Background: a window cleaning robot sprays water through an ultrasonic mesh disc. The disc sits in a silicone seat at the end of the tank's spout. This part holds the seat there, tight against leaks.

Distances run outward along the spray axis from the spout's end.
- Spout: 15.2 mm across at its end, widening backward by 0.6 degrees a side.
- Seat: 15.6 mm across and 4 mm long, sealing on a raised land at each face, 11 to 13.6 mm across and 0.7 mm high. Each face needs 0.4 mm of squeeze.
- Two bosses on the tank, 12.2 mm to the left and right of the axis, end at -4.5 mm. Each has a 1.7 mm hole, 5.4 mm deep.
- Shell: a pocket 18.2 mm across, open below and closed by a wall at 4.7 mm. The bosses lie outside the pocket.
- Spray leaves from the middle 5 mm of the disc.
- Two leads of 0.8 mm leave the seat downward.
- Wet; the disc must be replaceable.
- Quantity: 50,000 a year.

Squeeze is what seals here, so one length matters most. The cap's floor lies 3.2 mm beyond the spout, which presses the 4 mm seat by 0.4 mm at each face. Its ears rest on the two bosses, so the screws can't press it further.

The part is an ABS cap, moulded along the spray axis. Its bore starts at 15.6 mm at the floor and opens by 0.6 degrees a side, so it slides over seat and spout. The wall is about 1 mm, as the pocket leaves little more; outside, the cap is at most 17.8 mm.

The end is 1.2 mm thick with an 8 mm mouth, which clears the 5 mm spray. A slot 2.6 mm wide in the lower wall lets both leads out and is open at the rear, so they needn't be threaded through.

The ears are 1.8 mm thick and have 2.6 mm holes for 2.2 mm tapping screws, so the disc can be changed.

The model, in CadQuery:

```python
"""Atomiser holder. A cap that clamps the seat on the tank's spout.

z runs outward along the spray axis, and the spout ends at z = 59.7; -y is down.
"""

import math
import cadquery as cq

THIN = 1.8  # thickness of the ears
FUNNEL_OUT = 64.4  # inside of the wall that closes the shell's pocket
SEAT_D = 15.6
SEAT_STEP = 0.7
HOLDER_D, HOLDER_END, HOLDER_T, HOLDER_MOUTH = 17.8, FUNNEL_OUT - 0.3, 1.2, 8
HOLDER_OUT, HOLDER_SCREWS = 55.2, [(s * 12.2, 0) for s in (1, -1)]
SMALL_CLEAR, SMALL_BOSS = 2.6, 4.6


def post(d, z_root, z_tip, angle=0.7):
    """Drafted boss, or core, that has the diameter d at its tip."""
    high = z_tip - z_root
    root = d / 2 + high * math.tan(math.radians(angle))
    return cq.Workplane(obj=cq.Solid.makeCone(root, d / 2, high, cq.Vector(0, 0, z_root)))


floor = HOLDER_END - HOLDER_T
base = cq.Workplane("XY", origin=(0, 0, HOLDER_OUT))

ear_width = SMALL_BOSS + 0.6
ears = base.slot2D(HOLDER_SCREWS[0][0] - HOLDER_SCREWS[1][0] + ear_width, ear_width).extrude(THIN)
mouth = cq.Workplane("XY", origin=(0, 0, floor)).circle(HOLDER_MOUTH / 2).extrude(HOLDER_T)
screw_holes = base.pushPoints(HOLDER_SCREWS).circle(SMALL_CLEAR / 2).extrude(THIN)
# slot for the leads
lead_slot = (
    cq.Workplane("XY", origin=(0, -HOLDER_D / 2, HOLDER_OUT))
    .slot2D(6, 2.6, 90)
    .extrude(floor - SEAT_STEP / 2 - HOLDER_OUT, taper=0.6)
)

holder = (
    post(HOLDER_D - 0.2, HOLDER_OUT, HOLDER_END, 0.6)
    .faces(">Z")
    .edges()
    .chamfer(0.5)
    .union(ears)
    .cut(post(SEAT_D, HOLDER_OUT, floor, 0.6))
    .cut(mouth)
    .cut(screw_holes)
    .cut(lead_slot)
)

result = holder
```
